A child pumps this loose toothed rod through a ball-shaped toy to spin up its flywheel, and pulls it right out at the end.

Take the rod's axis as X, with x = 0 at the ball's centre and the rod entering from +X.

- Guides: 4.9 mm bores at both sides of the ball, and a channel between them, 4.2 mm wide along the pinion's axis. The entry face lies at about x = 39.
- Pinion: 10 teeth, module 1, 20°, profile shift 0.4, at x = 13.4, axis 6.4 mm below the rod's. It may stand at any angle when the rod arrives. All backlash is to come off the rod.
- Each stroke should turn the pinion at least 3.5 times. Full pull: 50 N.
- Wheels of 27 mm radius turn at x = 31.4, 31.1 mm below the rod's axis. Keep the finger at least 20 mm away.
- The tip also brakes the flywheel, through a 5 mm wide hole.

It packs in a 330 × 254 mm carton. 50,000 a year.

Three and a half pinion turns need 110 mm of travel. A guard whose face is 148 mm from the tip stops on the entry face and leaves about 116 mm, or 3.7 turns.

The rod is 4.7 mm across with flats 3.8 mm apart, so the channel keeps its teeth turned to the pinion. The pinion's tips reach the rod's axis. The first 6 mm are therefore cut back to 0.25 mm above it and pass over at any angle. A low first tooth then turns the pinion into step. The narrowed nose also finds the guides and the brake hole.

Beyond the guard, 28 mm of plain shank leads to a finger ring with a 19 mm hole. This keeps the finger about 24 mm from the wheels. The whole is 206 mm long and lies flat in the carton.

Acetal slides well in the guides. The pinion is acetal too, so the teeth's wear is to be tested. It is moulded flat, parted on its middle, with the grip in one piece.

The model, in CadQuery:

```python
"""Rack. A toothed rod along X, tip at 0, with a ring for a finger. Its flats keep the teeth turned to the pinion."""

import math
import cadquery as cq

PRESSURE_ANGLE = 20
PLAY = 0.2  # twice what a moulded size scatters
GUIDE_D = 4.9
SPIN_THINNING = 0.08
RACK_MODULE = 1
RACK_D, RACK_T, RACK_PITCH_LINE, RACK_TEETH = GUIDE_D - PLAY, 3.8, -1, 41
RACK_PITCH = math.pi * RACK_MODULE
RACK_NOSE, NOSE_R, NOSE_CONE, NOSE_RAMP = 6, 1.7, 3, 0.4
RACK_L, GRIP_D, GRIP_BORE, GRIP_GUARD = 150, 26, 19, 9
SHANK_L, SHANK_W = 30, 5.5  # from the guard's middle to the ring: it keeps the finger 24 mm from the turning wheels


root, tip = RACK_PITCH_LINE + 1.25 * RACK_MODULE, RACK_PITCH_LINE - RACK_MODULE
flank, gap = math.tan(math.radians(PRESSURE_ANGLE)), RACK_PITCH / 4 + SPIN_THINNING
mouth, floor = (gap - (y - RACK_PITCH_LINE) * flank for y in (tip - 0.1, root))
grip_x = RACK_L + SHANK_L + GRIP_D / 2

rack = (
    cq.Workplane("XY")
    .polyline([(0, 0), (0, NOSE_R), (NOSE_CONE, RACK_D / 2), (RACK_L, RACK_D / 2), (RACK_L, 0)])
    .close()
    .revolve(360, (0, 0, 0), (1, 0, 0))
    .intersect(
        cq.Workplane("XY", origin=(0, tip, 0)).box(2 * grip_x, 2 * RACK_D, RACK_T, centered=(False, False, True))
    )
)

tooth_gap = (
    cq.Workplane("XY", origin=(0, 0, -RACK_T))
    .polyline([(-mouth, tip - 0.1), (mouth, tip - 0.1), (floor, root), (-floor, root)])
    .close()
    .extrude(2 * RACK_T)
    .edges("|Z").edges(">Y")
    .fillet(0.3)
    .val()
)
tooth_gaps = (
    cq.Workplane("XY")
    .pushPoints([(RACK_NOSE + k * RACK_PITCH, 0) for k in range(RACK_TEETH)])
    .eachpoint(lambda loc: tooth_gap.moved(loc))
)

# the nose is cut back to the root line, so that it passes over the pinion; a low first tooth then turns that into step
nose_cut = (
    cq.Workplane("XY", origin=(0, 0, -RACK_T))
    .polyline([
        (0, tip - 0.1), (RACK_NOSE + RACK_PITCH, tip - 0.1), (RACK_NOSE + RACK_PITCH, RACK_PITCH_LINE),
        (RACK_NOSE, RACK_PITCH_LINE), (RACK_NOSE, root), (NOSE_CONE, root), (0, root + NOSE_RAMP),
    ])
    .close()
    .extrude(2 * RACK_T)
)
rack = rack.cut(tooth_gaps).cut(nose_cut)

# the guard ends the stroke on the entry face
guard = cq.Workplane("XY", origin=(RACK_L, 0, 0)).box(4, GRIP_GUARD, RACK_T).edges("|Z").fillet(1.5)
shank = cq.Workplane("XY", origin=(RACK_L, 0, 0)).box(
    SHANK_L + GRIP_D / 2, SHANK_W, RACK_T, centered=(False, True, True)
)
grip = (
    cq.Workplane("XY", origin=(grip_x, 0, -RACK_T / 2))
    .circle(GRIP_D / 2)
    .extrude(RACK_T)
    .union(shank)
    .union(guard)
    .faces(">Z")
    .workplane(origin=(grip_x, 0, 0))
    .hole(GRIP_BORE)
    .faces("|Z")
    .edges()
    .chamfer(0.6)
)

result = rack.union(grip)
```
